A switchgear housing on a welding machine has its back and sides folded from 1.5 mm sheet, 450 mm wide outside, with 2 mm inside bend radii. It needs a floor, to be welded in between the sides and flush with their lower edges. Taking the wall behind the housing as datum, the back sheet's inner face is at 1.5 mm. The sides' front rim stands at 210 mm, turns in by 16 mm and rises to 224.5 mm, where it presses into the door's seal; the seal must close all round. Cooling air comes in here through a snap-in filter that needs a 92 mm square opening, its centre 115 mm out and 150 mm to the right of the middle, under the hottest device. Sixty a year are wanted, in dusty air.

The seal closes only if the rim runs on round the corner without a step. The floor therefore repeats the sides' front: it turns in by 16 mm at 210 mm depth and rises to 224.5 mm.

It is DC01, 1.5 mm like its neighbours, so the welds join equal thicknesses. It is 447 mm wide, the clear width between the sides. Its two rear corners are rounded to 2 mm, because the folded body is rounded there and a square corner would stand off it.

The rim's upright part is 414.6 mm long and its level part 442.6 mm. Both stop 0.2 mm short of the sides' rims, a gap that the weld closes. Where the folds of floor and side meet, each front corner also has two holes, one of about 4 x 2 mm in the level part and one of about 2 x 2 mm at its outer end. They lead in past the seal, so they must be filled with weld and ground flush before coating.

The 92 mm opening is laser-cut in the flat with the outline. After the two folds the piece is welded in and powder coated with the housing, so the cut edges are covered too.

CAD program (FreeCAD, mm):

```python
"""Cabinet bottom, with the air inlet. z = 0 is the wall; x and y start from the housing's middle.

It is drawn as if it were the top, and fitted turned half round about z: y points down, with the underside at y = 200, and x runs to the left.
"""

import math
import FreeCAD as App
import Part
from FreeCAD import Vector

CABINET_W = 450
CABINET_H = 400
CABINET_D = 210
SHEET, SHEET_BEND, CORNER_GAP, CABINET_RIM = 1.5, 2, 0.2, 16
DOOR_GAP, DOOR_D, SEAL_T, SEAL_SQUEEZE = 1, 19, 6, 2
DOOR_FACE = CABINET_D + DOOR_GAP + DOOR_D
VENT, VENT_AT, INLET_X = 92, (100, 115), 150  # air comes in under the hottest device, and a fan draws it out through the housing's left side, 100 above the middle


def polar(r, angle):
    return r * math.cos(math.radians(angle)), r * math.sin(math.radians(angle))


BEND_OUT = SHEET + SHEET_BEND
RIM_UP = DOOR_FACE - SHEET - SEAL_T + SEAL_SQUEEZE  # the rim's edge sinks a third into the door's seal
END_W = CABINET_W - 2 * SHEET
END_RIM_L = CABINET_W - 2 * (CABINET_RIM + SHEET + CORNER_GAP)
END_LEDGE_L = CABINET_W - 2 * (BEND_OUT + CORNER_GAP)


def end_section():
    """The bent sheet's section, at the piece's low x end."""
    x = -END_W / 2
    face_y = CABINET_H / 2
    rim_y = face_y - CABINET_RIM
    ledge_bend = (face_y - BEND_OUT, CABINET_D - BEND_OUT)
    rim_bend = (rim_y + SHEET_BEND, CABINET_D + SHEET_BEND)

    # each bend: centre, radius, start and end angle
    bends = [
        (ledge_bend, BEND_OUT, 0, 90),
        (rim_bend, SHEET_BEND, 270, 180),
        (rim_bend, BEND_OUT, 180, 270),
        (ledge_bend, SHEET_BEND, 90, 0),
    ]
    arcs = []
    for (cy, cz), r, start, end in bends:
        points = []
        for angle in (start, (start + end) / 2, end):
            dy, dz = polar(r, angle)
            points.append(Vector(x, cy + dy, cz + dz))
        arcs.append(points)

    foot_out = Vector(x, face_y, SHEET)
    foot_in = Vector(x, face_y - SHEET, SHEET)
    tip_out = Vector(x, rim_y, RIM_UP)
    tip_in = Vector(x, rim_y - SHEET, RIM_UP)
    a, b, c, d = arcs
    curves = [
        Part.LineSegment(foot_out, a[0]),
        Part.Arc(*a),
        Part.LineSegment(a[2], b[0]),
        Part.Arc(*b),
        Part.LineSegment(b[2], tip_out),
        Part.LineSegment(tip_out, tip_in),
        Part.LineSegment(tip_in, c[0]),
        Part.Arc(*c),
        Part.LineSegment(c[2], d[0]),
        Part.Arc(*d),
        Part.LineSegment(d[2], foot_in),
        Part.LineSegment(foot_in, foot_out),
    ]
    return Part.Face(Part.Wire([curve.toShape() for curve in curves]))


def make_cabinet_end():
    """The piece before its air inlet is cut, which is also the housing's top; it is welded in between the sides."""
    end = end_section().extrude(Vector(END_W, 0, 0))
    corners = [
        e for e in end.Edges
        if abs(e.CenterOfMass.z - SHEET) < 0.01 and abs(abs(e.CenterOfMass.x) - END_W / 2) < 0.01
    ]
    end = end.makeFillet(SHEET_BEND, corners)
    size = 2 * CABINET_RIM
    for length, inset in ((END_RIM_L, CABINET_RIM - SHEET_BEND), (END_LEDGE_L, 0)):
        for x in (-length / 2 - size, length / 2):
            corner = Vector(x, CABINET_H / 2 - inset - size, CABINET_D - BEND_OUT)
            end = end.cut(Part.makeBox(size, size, DOOR_D + 5, corner))
    return end.removeSplitter()


bottom = make_cabinet_end()
inlet = Part.makeBox(
    VENT, 4 * SHEET, VENT,
    Vector(-INLET_X - VENT / 2, CABINET_H / 2 - 2 * SHEET, VENT_AT[1] - VENT / 2),
)
bottom = bottom.cut(inlet)

result = bottom
Part.show(result)
```
